A benchtop robot arm for students needs its fixed base, 600 a year; measure from the vertical waist axis at foot level, x forward. Four M8 screws hold it down at x −139 and 66, y ±82, and at z 152 it carries the waist unit, which has an 84 mm pilot, a 104 mm flange, six M4 on 94 mm driven from inside, and a 54 mm square motor hanging to z 10. It also takes a connector plate (M3 at x −160, y ±36, z 29.5 and 74.5), a floor plate with a 70 × 80 mm board (M3 from below at x −70 and 14, y ±63.5) and, on top at z 150, a gland plate (M3 at x −98, y ±35), a covered switch (four M3 near x −76) and a stop block (M5 at x −65.5, y 12.5 and 22) that takes 450 N; the arm tilts it with 24 N m, and the wiring must be reachable from both sides.

Motor, board and wiring all live inside, so this is a hollow column on a foot. Milled from solid it would start as a 19 kg block. I have it sand cast in A356 round a single core, with 7 mm walls, and machine only the seats.

The foot is 243 × 192 mm and 15 mm thick. Underneath it is relieved by 2 mm between four 54 mm corner pads, so it stands on the metal round its screws and doesn't rock.

At the top a thick boss holds the 84 mm bore. Its underside is faced 15 mm below the flange seat, which gives the six M4 heads a flat landing inside.

A box stands out at the back for the connector plate. Each flank has a large opening with a ledge for a cover, for hands and plugs. The stop block is let 1 mm into the top, so its edges take the blow with the screws.

The model, in CadQuery:

```python
"""Base."""

import math
import cadquery as cq


def polar(r, angle, about=(0, 0)):
    return about[0] + r * math.cos(math.radians(angle)), about[1] + r * math.sin(math.radians(angle))


def bolt_circle(d, count, first=0, about=(0, 0)):
    return [polar(d / 2, first + 360 * k / count, about) for k in range(count)]


def grid(us, vs):
    return [(u, v) for u in us for v in vs]


WAIST_SWING = 150
FIT = 0.03
EDGE = 0.3
DRAFT = 1.2
STOCK = 2
CAST_R = 2.5
PITCH = {3: 0.5}
SWITCH_HX = -8.6  # lever's hinge along x
SWITCH_HY = 7.6  # lever's hinge above the mounting holes
SWITCH_REACH = 16  # lever's length from its hinge
SWITCH_LIFT = 12.5  # lever's slope at rest
SWITCH_ROLLER = 4.8  # roller diameter, 0 for a plain lever
SWITCH_RISE = 3.4  # roller's axis above the lever
ROLLER_R = SWITCH_ROLLER / 2
LEVER_HINGE, LEVER_TRIP, LEVER_STOP = (SWITCH_HX, SWITCH_HY), 7.5, 10.5  # degrees of the lever: 2 and 2.8 mm at the roller
LEVER_HOME = (LEVER_TRIP + LEVER_STOP) / 2  # each switch is set to this on its cam: 0.4 mm past its trip and 0.4 short of its stop
WAIST_SWITCH_FEET = [(-11.2, -8.4), (4.4, -5.6)]  # the waist's plate swings about its first screw, in a slot at the second: 1.5 mm either way at the roller


def switch_point(roller, turn, x, y):
    """Where a point of a switch's case lies on the face that carries it."""
    slope = SWITCH_LIFT - LEVER_HOME
    u, v = polar(SWITCH_RISE, slope + 90, polar(SWITCH_REACH, slope, LEVER_HINGE))
    return polar(y - v, turn + 90, polar(x - u, turn, roller))


FOOT_X, FOOT_W, FOOT_H, FOOT_R, FOOT_PAD, FOOT_RELIEF = (-156, 87), 192, 15, 13, 54, 2
FOOT_BOLTS = grid((-139, 66), (-82, 82))
SPOT_FACE = 0.5
BASE_TOP, BASE_WALL, BASE_BOSS, WAIST_SEAT = 150, 7, 112, 152
BOLT_SEAT, BOLT_SEAT_D = WAIST_SEAT - 15, 104  # the ceiling is faced for the heads of the waist's bolts
BASE_CEILING = BOLT_SEAT - STOCK
COLUMN = {FOOT_H - 5: (-135, 83, 76, 54, 64), BASE_TOP: (-123, 69, 66, 47, 57)}  # z: rear, nose, half width, rear and nose radius
COLUMN_BULGE = 8
BOX_X, BOX_ROOT, BOX_W, BOX_H, BOX_R, BOX_Z, BOX_MOUTH, BOX_BLEND = -160, -105, 90, 60, 7, 52, (72, 38), 4
BOX_SCREWS = grid((BOX_Z - 22.5, BOX_Z + 22.5), (-36, 36))  # (z, y)
ACCESS, ACCESS_T, ACCESS_LEDGE = [(-91, 25), (39, 25), (32, 127), (-75, 127)], 2.5, 8
ACCESS_SCREWS, ACCESS_SEAT = [(-79, 65), (31, 65)], 64
FLOOR_X, FLOOR_W, FLOOR_R, FLOOR_LAP, FLOOR_Z = (-118, 62), 116, 35, 10, 5  # the opening underneath
FLOOR_SCREWS = grid((-63.5, 63.5), (-70, 14))  # (y, x)
GLAND_X = -98
GLAND_Y = 19
GLAND_SCREW_Y = 35
DOME_SCREWS = [(-77, -11), (-77, 11)]
DOG_R = 58
RING_BOLTS = bolt_circle(94, 6)
WAIST_PILOT = 84
BASE_EARTH = (-50, 40)
WAIST_SWITCH_SCREWS = [switch_point(polar(DOG_R + ROLLER_R, -WAIST_SWING - 9), -90, *p) for p in WAIST_SWITCH_FEET]
WAIST_SWITCH_LEAD = (-77, 3.7)
STOP_X = (-72, -59)
STOP_Y = (-3.5, 26.5)
STOP_Z = (BASE_TOP - 1, 159)
STOP_SCREWS = grid([-65.5], (12.5, 22))


def disc(d, z0, z1, taper=0):
    return cq.Workplane("XY", origin=(0, 0, z0)).circle(d / 2).extrude(z1 - z0, taper=taper)


def block(u, v, w, r=0, plane="XY", taper=0):
    """A rectangle with its corners rounded by r, extruded from w[0] to w[1] along the plane's normal."""
    sketch = cq.Sketch().rect(u[1] - u[0], v[1] - v[0])
    if r:
        sketch = sketch.vertices().fillet(r).reset()
    return (
        cq.Workplane(plane)
        .workplane(offset=w[0])
        .center((u[0] + u[1]) / 2, (v[0] + v[1]) / 2)
        .placeSketch(sketch)
        .extrude(w[1] - w[0], taper=taper)
    )


def pins(plane, points, d, top, bottom):
    return cq.Workplane(plane).workplane(offset=bottom).pushPoints(points).circle(d / 2).extrude(top - bottom)


def through(plane, level, points, d, depth, head=()):
    """Through holes down from a level of the plane, with a counterbore (d, depth) as head."""
    tool = pins(plane, points, d, level + 0.2, level - depth - 0.2)
    if head:
        tool = tool.union(pins(plane, points, head[0], level + 1, level - head[1]))
    return tool


def blind(plane, level, points, d, depth, pitch=0):
    """Blind holes that end in their drill's point; with a pitch they are tapped."""
    core, end = d - pitch, depth + 2 * pitch
    section = [(0, 0.2), (d / 2, 0.2)]
    if pitch:
        section.append((d / 2, -depth))
    section += [(core / 2, -depth), (core / 2, -end)] if pitch else [(core / 2, -end)]
    section.append((0, -end - 0.3 * core))
    tool = cq.Workplane("XZ").polyline(section).close().revolve(360, (0, 0, 0), (0, 1, 0)).val()
    return (
        cq.Workplane(plane)
        .workplane(offset=level)
        .pushPoints(points)
        .eachpoint(lambda loc: tool.moved(loc), True)
        .combine()
    )


def column_plan(z, inset):
    rear, nose, half, rear_r, nose_r = COLUMN[z]
    rear, nose, half = rear + inset, nose - inset, half - inset
    end, widest = half - COLUMN_BULGE, (rear + nose) / 2
    wire = (
        cq.Workplane("XY", origin=(0, 0, z))
        .moveTo(rear, -end)
        .threePointArc((widest, -half), (nose, -end))
        .lineTo(nose, end)
        .threePointArc((widest, half), (rear, end))
        .close()
        .val()
    )
    plan = cq.Face.makeFromWires(wire)
    for side, r in (("<X", rear_r), (">X", nose_r)):
        plan = plan.fillet2D(r - inset, cq.Workplane(obj=plan).vertices(side).vals())
    return plan.outerWire()


def column(inset=0):
    return cq.Workplane(obj=cq.Solid.makeLoft([column_plan(z, inset) for z in COLUMN], True))


def floor_opening(z0, z1, lap=0):
    half = FLOOR_W / 2 + lap
    return block((FLOOR_X[0] - lap, FLOOR_X[1] + lap), (-half, half), (z0, z1), FLOOR_R + lap)


def access_prism(inset, r):
    """The access opening's outline, drawn in by inset and rounded by r, right through the column."""
    return (
        cq.Workplane("XZ", origin=(0, 80, 0))
        .polyline(ACCESS)
        .close()
        .offset2D(-inset - r)
        .offset2D(r)
        .extrude(160)
    )


def base_skin():
    skin = (
        block(FOOT_X, (-FOOT_W / 2, FOOT_W / 2), (-STOCK, FOOT_H), FOOT_R, taper=2)
        .faces(">Z").edges().fillet(1.5)
        .union(column())
        .faces(">Z").edges().fillet(5)
    )
    root = [e for f in skin.faces("+Z").vals() for w in f.innerWires() for e in w.Edges()]
    skin = skin.newObject(root).fillet(2.4)

    # The connector box narrows by its draft from its root inside the column
    w, h = BOX_W / 2 + 1, BOX_H / 2 + 1
    connector_box = block(
        (BOX_Z - h, BOX_Z + h), (-w, w), (-BOX_ROOT, STOCK - BOX_X), BOX_R + 1, "ZY", taper=DRAFT
    )
    around_box = cq.selectors.BoxSelector((-140, -50, 18.5), (-110, 50, 88), boundingbox=True)
    return (
        skin.union(connector_box)
        .edges(around_box).fillet(BOX_BLEND)
        .union(disc(BASE_BOSS, BASE_TOP - 1, WAIST_SEAT + STOCK, taper=5))
    )


def base_room():
    cover = access_prism(-0.5, 3.5)
    recesses = cover.cut(column(ACCESS_T + 0.3))
    screw_bosses = pins("XZ", ACCESS_SCREWS, 21, 90, ACCESS_SEAT - 9).mirror("XZ", union=True)
    # Each screw lies in a notch that runs out to the cover's edge
    notches = (
        cq.Workplane("XZ", origin=(0, -ACCESS_SEAT, 0))
        .pushPoints([(x + way * 6, z) for (x, z), way in zip(ACCESS_SCREWS, (-1, 1))])
        .slot2D(12 + 11.5, 11.5)
        .extrude(80 - ACCESS_SEAT)
        .intersect(cover)
        .mirror("XZ", union=True)
    )
    # the earth's tab, behind the right cover
    earth_tab = block(
        (BASE_EARTH[0] - 4.5, BASE_EARTH[0] + 4.5), (FOOT_H - 3, BASE_EARTH[1] + 4), (59, 70), 2, "XZ"
    )
    mouth = block(
        (-BOX_MOUTH[0] / 2, BOX_MOUTH[0] / 2),
        (BOX_Z - BOX_MOUTH[1] / 2, BOX_Z + BOX_MOUTH[1] / 2),
        (BOX_X - 2 * STOCK, -100),
        6,
        "YZ",
    )
    return (
        column(BASE_WALL)
        .intersect(disc(400, FOOT_H, BASE_TOP - BASE_WALL))
        .faces(">Z").edges().fillet(CAST_R)
        .cut(disc(BASE_BOSS, BASE_CEILING, BASE_TOP))
        .cut(block((STOP_X[0], -40), (6, STOP_Y[1] + 2), (BASE_CEILING, BASE_TOP), 4))
        .union(access_prism(ACCESS_LEDGE, 6))
        .cut(screw_bosses)
        .union(notches)
        .cut(earth_tab)
        .union(recesses)
        .union(disc(WAIST_PILOT - 2 * STOCK, BASE_CEILING - 1, WAIST_SEAT + 2 * STOCK))
        .union(mouth)
        .union(floor_opening(0, FOOT_H + 1))
        .union(floor_opening(-2 * STOCK, FLOOR_Z, FLOOR_LAP + 1))
    )


base = (
    base_skin()
    .cut(base_room())
    .intersect(block((BOX_X, 100), (-100, 100), (0, WAIST_SEAT)))
)

# Reliefs that leave a pad at each corner of the foot
base = base.cut(
    block((FOOT_X[0] + FOOT_PAD, FOOT_X[1] - FOOT_PAD), (-FOOT_W / 2 - 25, FOOT_W / 2 + 25), (0, FOOT_RELIEF))
).cut(
    block((FOOT_X[0] - 25, FOOT_X[1] + 25), (FOOT_PAD - FOOT_W / 2, FOOT_W / 2 - FOOT_PAD), (0, FOOT_RELIEF))
)

# Seats of the stop and of the waist's bolts
base = base.cut(
    block(
        (STOP_X[0] - FIT, STOP_X[1] + FIT), (STOP_Y[0] - FIT, STOP_Y[1] + FIT), (STOP_Z[0], BASE_TOP), 3.3 + FIT
    )
).cut(disc(BOLT_SEAT_D, BASE_CEILING, BOLT_SEAT))

# Waist
base = (
    base.cut(through("XY", WAIST_SEAT, [(0, 0)], WAIST_PILOT, WAIST_SEAT - BASE_CEILING))
    .faces(">Z").edges(cq.selectors.RadiusNthSelector(0)).chamfer(EDGE)
)

access_holes = through("XZ", ACCESS_SEAT, ACCESS_SCREWS, 3, 9).mirror("XZ", union=True)

for holes in (
    through("XY", FOOT_H, FOOT_BOLTS, 9, FOOT_H, (17, SPOT_FACE)),  # bench
    through("XY", BASE_TOP, grid([GLAND_X], (-GLAND_Y, GLAND_Y)), 17, BASE_WALL + 3),  # glands
    through("XY", BASE_TOP, grid([GLAND_X], (-GLAND_SCREW_Y, GLAND_SCREW_Y)), 3, BASE_WALL + 2),  # gland plate
    through("XY", BASE_TOP, DOME_SCREWS, 3, BASE_WALL),  # dome
    through("XY", BASE_TOP, WAIST_SWITCH_SCREWS, 3, BASE_WALL),  # switch
    through("XY", BASE_TOP, [WAIST_SWITCH_LEAD], 4.5, BASE_WALL),  # switch lead
    through("XY", STOP_Z[0], STOP_SCREWS, 5, STOP_Z[0] - BASE_CEILING),  # stop
    through("XZ", 70, [BASE_EARTH], 3, 11, (11.5, 5.5)),  # earth
    through("XY", WAIST_SEAT, RING_BOLTS, 4.5, WAIST_SEAT - BASE_CEILING),  # ring
    blind("YX", -FLOOR_Z, FLOOR_SCREWS, 3, 6, PITCH[3]),  # floor
    blind("XZ", BOX_W / 2 + 1.4, grid((-156, -146), [62]), 2, 4),  # for the drive rivets of an owner's tag
    blind("ZY", -BOX_X, BOX_SCREWS, 3, 7, PITCH[3]),  # connectors
    access_holes,
):
    base = base.cut(holes)

result = base
```
